- Closes the lower end of a sloping tail panel on a drone, where the panel joins a printed nylon root on the boom.
- Datum: axis of the 20 mm spar tube through the rib. The section is symmetric about it.
- Section outside the 0.5 mm skins: nose 165 mm ahead, tail 270 mm aft, 24 mm to either side.
- Leads for a servo (4 mm) and an antenna (2 mm) pass 55 mm aft.
- The control surface's 4 mm hinge rod ends here, 182 mm aft.
- The panel's skins and the root both need glue area on the rib.
- Glass tape inside the skins folds down onto the rib's face toward the panel and is glued there, up to 9 mm in from the outer surface.
- Load: about 20 N from the hinge, and the skins' twist.
- 120 a year for 60 aircraft.

Three things pass through one thin section, so the layout of the holes comes first: 20.2 mm for the spar, 14 mm for the leads and 4.2 mm for the hinge rod. All lie on the middle plane. The rib is therefore the same from both faces and fits either side of the tail.

It is 4 mm plywood, laser-cut. That is thick enough to glue skins along the edge and light enough for the tail, where each gram has a long lever.

The outline is 0.55 mm inside the outer surface, for skin and glue. The nose is cut off square 4 mm behind the leading edge, and the tail ends where it is 3 mm thick.

Four windows take out weight: two ahead of the spar, one between spar and leads, and one behind the leads. About 10 mm of rim stays along the skins and 9 mm between holes and windows. Two short windows ahead of the spar leave a post between them, which keeps the long nose stiff.

CAD program (CadQuery, mm):

```python
"""Tail root rib. X runs aft and Y across the section; the spar's axis is at X = 2350, Y = 0. The plate lies from Z = 0 to 4."""

import math
import cadquery as cq

THIN_SKIN = 0.5  # of the outer wings, the tail, the control surfaces and the fairings round the boom tubes
GLUE = 0.1
PLY_MID = 4
WEDGE = 8.4
FLAP_BAY = 468
FLAP_CHORD = 88
FLAP_MID = 24
FLAP_END = 8
FLAP_SPAN = FLAP_MID + 2 * (FLAP_BAY + FLAP_END) + 1
FLAP_FLOAT = 3  # at each end; the middle hinge locates the surface, and 50 K lengthen either half by 1.8
FLAP_PITCH = FLAP_SPAN + 2 * FLAP_FLOAT + PLY_MID  # between the middles of the ribs that carry it
HINGE_D = 4
TAIL_SLOPE = 46
TAIL_TE = 2620
ELBOW_R = 110
ELBOW_LEG = ELBOW_R * math.tan(math.radians(TAIL_SLOPE / 2))
TOP_SECTION, ROOT_SECTION = (2295, TAIL_TE, 21, 21, WEDGE, WEDGE), (2185, TAIL_TE, 24, 24, WEDGE, WEDGE)
TAIL = [(ELBOW_LEG, *TOP_SECTION), (ELBOW_LEG + FLAP_PITCH, *ROOT_SECTION)]
HINGE_Y = TAIL_TE - FLAP_CHORD
TAIL_SPAR = (20, 18)
TAIL_SPAR_Y = 2350
TAIL_WAY_Y = 2405


def sin(angle):
    return math.sin(math.radians(angle))


def cos(angle):
    return math.cos(math.radians(angle))


def between(rows, x):
    """The row at x, on straight lines between the rows."""
    k = min(max(sum(r[0] <= x for r in rows), 1), len(rows) - 1)
    a, b = rows[k - 1], rows[k]
    return tuple(p + (q - p) * (x - a[0]) / (b[0] - a[0]) for p, q in zip(a, b))


def surface(le, te, high, angle, wall, short=0):
    """One side of an aerofoil in the XY plane, X along the chord; high is negative for the underside."""
    side, chord, slope = math.copysign(1, high), te - le, math.tan(math.radians(angle))
    top, crest, knee = abs(high) - wall, le + 0.3 * chord, te - min(110, 0.38 * chord)
    level = lambda y: (te - y) * slope - wall / cos(angle)
    end, run = te - (short or wall / sin(angle)), knee - crest
    at = lambda y, z: cq.Vector(y, side * z, 0)
    return [
        cq.Edge.makeBezier([at(le + wall, 0), at(le + wall, 0.55 * top), at(le + 0.12 * chord + wall / 2, top), at(crest, top)]),
        cq.Edge.makeBezier([at(crest, top), at(crest + 0.4 * run, top), at(knee - 0.3 * run, level(knee - 0.3 * run)), at(knee, level(knee))]),
        cq.Edge.makeLine(at(knee, level(knee)), at(end, level(end))),
    ]


def aerofoil(section, wall, blunt):
    """The closed outline one wall inside the section; it ends where it is blunt thick."""
    le, te, high, deep, up, low = section
    short = (wall / cos(up) + wall / cos(low) + blunt) / (math.tan(math.radians(up)) + math.tan(math.radians(low)))
    upper, lower = surface(le, te, high, up, wall, short), surface(le, te, -deep, low, wall, short)
    return cq.Wire.assembleEdges([*upper, cq.Edge.makeLine(upper[2].endPoint(), lower[2].endPoint()), *lower[::-1]])


TAIL_SPAR_HOLE, TAIL_LEAD_HOLE = (TAIL_SPAR_Y, 0, TAIL_SPAR[0] + 0.2), (TAIL_WAY_Y, 0, 14)
TAIL_PIN = (HINGE_Y, 0, HINGE_D + 0.2)
RIB_RIM, RIB_POST, RIB_BAY, RIB_NOSE = 10, 9, 95, (4, 10)  # the nose is cut back further where the tape runs past


def rib_windows(section, holes, end):
    """Corners of the windows between a rib's holes."""
    le, te, high, deep, up, low = section
    upper, lower = (
        [edge.positionAt(k / 20).toTuple()[:2] for edge in surface(le, te, h, angle, 0) for k in range(1, 21)]
        for h, angle in ((high, up), (-deep, low))
    )
    rims = lambda y: (round(between(lower, y)[1] + RIB_RIM), round(between(upper, y)[1] - RIB_RIM))
    stops = [le + 30, *(y + k * (d / 2 + RIB_POST) for y, _, d in sorted(holes) if y < end for k in (-1, 1)), end - RIB_POST]
    windows = []
    for start, stop in zip(stops[::2], stops[1::2]):
        count = math.ceil((stop - start) / RIB_BAY)
        for k in range(count):
            y0, y1 = (round(start + (k + j) * (stop - start + RIB_POST) / count - j * RIB_POST) for j in (0, 1))
            (a, b), (c, d) = rims(y0), rims(y1)
            if min(y1 - y0 - 4, b - a, d - c) >= 12:
                windows.append([(y0, a), (y1, c), (y1, d), (y0, b)])
    return windows


def section_at(rows, x):
    return between(rows, x)[1:]


section = section_at(TAIL, TAIL[1][0] - PLY_MID / 2)
thick = PLY_MID
holes = [TAIL_SPAR_HOLE, TAIL_LEAD_HOLE, TAIL_PIN]
skin = THIN_SKIN
nose = RIB_NOSE[0]

end = section[1] - 115
outline = (
    cq.Sketch()
    .face(aerofoil(section, skin + GLUE / 2, 3))
    .push([(section[0] + nose - 10, 0)])
    .rect(20, 200, mode="s")
    .reset()
    .clean()
)
result = cq.Workplane("XY").placeSketch(outline).extrude(thick)

for y, z, d in holes:
    result = result.cut(cq.Workplane("XY").center(y, z).circle(d / 2).extrude(thick))

for window in rib_windows(section, holes, end):
    result = result.cut(cq.Workplane("XY").polyline(window).close().extrude(thick).edges("|Z").fillet(4))
```
